A 66 g indoor quadcopter needs a guard round and above its four propellers. Heights are from the floor on which it stands. The propellers are 55 mm across, turn between 43.9 and 49.2 mm, and sit at the corners of a 76 mm square; they are pressed on after the guard. Below each one is a motor pod to hold on to: a 9.4 mm neck rising from a shoulder at 36.5 mm, a 12 mm body under it, and two notches 3.5 mm wide, square to the arm, with their upper edges at 32 mm. A bump puts 10 N on the guard's edge, level and from any side, and it must not touch a blade. It must also keep the hubs off the floor if the aircraft lands upside down. The aircraft may be 205 mm across and 75 mm high. Yearly need: 100,000.

The guard must bend without breaking and snap onto the pods, so it is PA6, moulded in one shot. No rod lies over another, which lets a stepped parting follow all their centre lines.

Three hoops set the shape: a rim 184.4 mm across, a lower hoop, and a top ring at 66 mm, well above the hubs. Twelve struts join rim and lower hoop, and eight arched ribs carry the top ring.

The blade tips come closest in line with the arms, 5.2 mm from the strut. There 10 N at the rim bends the stay with 10 x 14.5 = 145 N mm at the lower hoop. A round 1.9 mm rod would reach 215 MPa, so these stays are deeper than they are wide.

A depth of 4.2 mm at the collar, falling to 3 mm at the hoop, would still be too weak. A stay that takes the bump alone would reach 145 / 1.98 = 73 MPa there, and PA6 that has drawn moisture from the air yields near 45 MPa. With a modulus of 1200 MPa the turning of that stay alone would also swing the strut about 7.6 mm at blade height, into the blade. The rim passes some of the load to its other struts, but too little to count on. A collar 2.5 mm high would be weak as well: it would hold no more of the stay than that, at 123 / 1.98 = 62 MPa.

So the stay is 5 mm deep all the way from collar to hoop, and so is the foot of its strut. The collar is 5 mm high, with the stay level with it, and ends 2.4 mm under the propeller. A disc 5.2 mm across and 2.4 mm thick joins stay and strut at the knee. That gives 145 / 6.28 = 23 MPa at the hoop and 113 / 6.28 = 18 MPa at the collar. At blade height the strut comes nearer by 2.1 mm as the stay turns, 0.9 mm as the knee lifts and 0.8 mm as the strut itself bends: 3.8 mm in a gap of 5.2 mm. The other 1.4 mm is left for the collar to rock on its clips, which the sum leaves out. The deeper stays, strut feet and collars add about 1.4 g, 2% of the aircraft.

These sums are for a bump in line with an arm. The other eight stays are round and much softer, though their struts stand 21 mm from the blades. Whether that is enough is open: before the mould is made, a printed nylon guard must take 10 N on those struts, and midway between them, without touching a blade. It must take 10 N in line with an arm too, which shows how far the collar rocks.

Each collar has two clips that flex 0.5 mm, about 4% strain. Windows above their barbs let the mould form them without slides.

The part in CadQuery (millimetres):

```python
"""Cage."""

import math
import cadquery as cq

DRAFT = 1  # degrees
MOTOR_SPACING = 76
ARM_R = MOTOR_SPACING / math.sqrt(2)
ROTORS = {"front right": (45, 1, -8), "front left": (135, -1, 22), "rear left": (225, 1, -3), "rear right": (315, -1, 35)}
ARM_ANGLE = ROTORS["front right"][0]
POD_SHOULDER_Z = 36.5
POD_NECK_D = 9.4
RIM_R, RIM_Z, RIM_D = 91, 50, 2.4
HOOP_R, HOOP_Z, HOOP_D = 81.5, 35.5, 2.3
CROWN_R, CROWN_Z, CROWN_D = 31, 66, 2.3
STRUTS, STRUT_D = 12, 2.2
RIB_D, RIB_TOP_ANGLE, RIB_FOOT_ANGLE, RIB_MID_Z = 2.1, 35, 7, 57.5
STAY_D, STAY_TOP_Z, STAY_MID_Z = 1.9, 37.8, 37
KEEL_ROWS = [(ARM_R + 6.2, 38.9, 5), (70, 37.3, 5), (HOOP_R, HOOP_Z, 5)]  # radius, height, depth
KNEE_D, KNEE_T = 5.2, 2.4  # a disc that takes in the ends of stay and strut
COLLAR_D, COLLAR_H = 14.4, 5  # as high as the stay is deep, to hold all of it
CLIP_W, CLIP_T, CLIP_END_Z, BARB_Z, BARB, BARB_RAMP = 3, 1.1, 30.5, 32, 0.5, 0.3


def polar(r, angle, z=0):
    return cq.Vector(r * math.cos(math.radians(angle)), r * math.sin(math.radians(angle)), z)


def lean(height):
    """What a drafted wall of that height leans."""
    return abs(height) * math.tan(math.radians(DRAFT))


def at_arms(part, r=0, start=ARM_ANGLE):
    """The part on the four arms, x pointing outward."""
    shape = part.val()
    return cq.Workplane("XY").polarArray(r, start, 360, 4).eachpoint(lambda loc: shape.moved(loc))


def rod(d, *points):
    """A round rod, straight through two points or arched through three."""
    path = cq.Edge.makeThreePointArc(*points) if len(points) == 3 else cq.Edge.makeLine(*points)
    return cq.Workplane(cq.Plane(path.startPoint(), None, path.tangentAt(0))).circle(d / 2).sweep(path)


def arch(start, end, mid_z):
    middle = (start + end) * 0.5
    return start, cq.Vector(middle.x, middle.y, mid_z), end


def rib_points(side):
    return arch(polar(CROWN_R, side * RIB_TOP_ANGLE, CROWN_Z), polar(HOOP_R, side * RIB_FOOT_ANGLE, HOOP_Z), RIB_MID_Z)


def collar_opening():
    """Bore of a collar, with the windows through which the mould forms the barbs."""
    top, clip = POD_SHOULDER_Z + COLLAR_H, COLLAR_D / 2 - CLIP_T
    height = top + 1 - BARB_Z
    length = 2 * (clip - lean(top - BARB_Z))
    base = cq.Workplane("XY", origin=(0, 0, BARB_Z))
    bore = base.circle(POD_NECK_D / 2 + 0.02).extrude(height, taper=-DRAFT)
    windows = (
        cq.Workplane("XY", origin=(0, 0, BARB_Z))
        .rect(CLIP_W, length)
        .workplane(offset=height)
        .rect(CLIP_W + 2 * lean(height), length + 2 * lean(height))
        .loft(ruled=True)
    )
    return bore.union(windows)


def collar():
    """A ring with two clips; the ramps on their barbs draw it down on the pod, and let go under a firm pull."""
    outer, top = COLLAR_D / 2, POD_SHOULDER_Z + COLLAR_H
    inner = outer - CLIP_T - 0.2
    clip = [(inner, POD_SHOULDER_Z + 1), (outer - 0.05, POD_SHOULDER_Z + 1), (outer - 0.2, CLIP_END_Z), (inner + 0.1, CLIP_END_Z),
            (inner - BARB, BARB_Z - BARB_RAMP - 0.2), (inner - BARB, BARB_Z - BARB_RAMP), (inner, BARB_Z)]
    solid = (
        cq.Workplane("XZ")
        .polyline([(0, POD_SHOULDER_Z), (outer, POD_SHOULDER_Z), (outer, top - 0.5), (outer - 0.5, top), (0, top)])
        .close()
        .revolve(360, (0, 0, 0), (0, 1, 0))
    )
    for side in (1, -1):
        solid = solid.union(
            cq.Workplane("YZ").polyline([(side * y, z) for y, z in clip]).close().extrude(CLIP_W / 2 - 0.1, both=True)
        )
    return solid.cut(collar_opening())


def keel():
    """The deep stay from a collar to the lower hoop, and the strut that goes on from its knee to the rim."""
    knee, head = cq.Vector(HOOP_R, 0, HOOP_Z), cq.Vector(RIM_R, 0, RIM_Z)
    stay = cq.Solid.makeLoft([
        cq.Workplane(cq.Plane(cq.Vector(radius, 0, height), cq.Vector(0, 0, 1), cq.Vector(1, 0, 0))).slot2D(depth, STAY_D).val()
        for radius, height, depth in KEEL_ROWS
    ])
    strut = cq.Solid.makeLoft([
        cq.Workplane(cq.Plane(at, cq.Vector(0, 1, 0), head - knee)).slot2D(depth, STRUT_D, 90).val()
        for at, depth in ((knee, KEEL_ROWS[-1][2]), (head, STRUT_D + 0.1))
    ])
    disc = cq.Workplane("XZ", origin=knee.toTuple()).circle(KNEE_D / 2).extrude(KNEE_T / 2, both=True)
    return cq.Workplane(obj=stay).union(cq.Workplane(obj=strut)).union(disc)


pod = cq.Vector(ARM_R, 0, STAY_TOP_Z)
feet = [polar(HOOP_R, k * 360 / STRUTS, HOOP_Z) for k in (-1, 1)]
starts = [pod + cq.Vector(foot.x - pod.x, foot.y, 0).normalized() * (COLLAR_D / 2 - 1.2) for foot in feet]
flare = math.degrees(math.atan2(RIM_Z - HOOP_Z, RIM_R - HOOP_R))

rings = cq.Sketch()
for radius, height, d, toward_rods in ((RIM_R, RIM_Z, RIM_D, flare + 180), (HOOP_R, HOOP_Z, HOOP_D, flare), (CROWN_R, CROWN_Z, CROWN_D, 0)):
    place = cq.Location(cq.Vector(radius, height, 0), cq.Vector(0, 0, 1), toward_rods)
    rings = rings.push([place]).circle(d / 2).reset()
cage = cq.Workplane("XZ").placeSketch(rings).revolve(360, (0, 0, 0), (0, 1, 0))

cage = cage.union(at_arms(keel()))
for k, foot in zip((-1, 1), feet):
    cage = cage.union(at_arms(rod(STRUT_D, foot, polar(RIM_R, k * 360 / STRUTS, RIM_Z))))
for side in (1, -1):
    cage = cage.union(at_arms(rod(RIB_D, *rib_points(side)), start=0))
for start, foot in zip(starts, feet):
    cage = cage.union(at_arms(rod(STAY_D, *arch(start, foot, STAY_MID_Z))))
cage = cage.union(at_arms(collar(), ARM_R))

result = cage
```
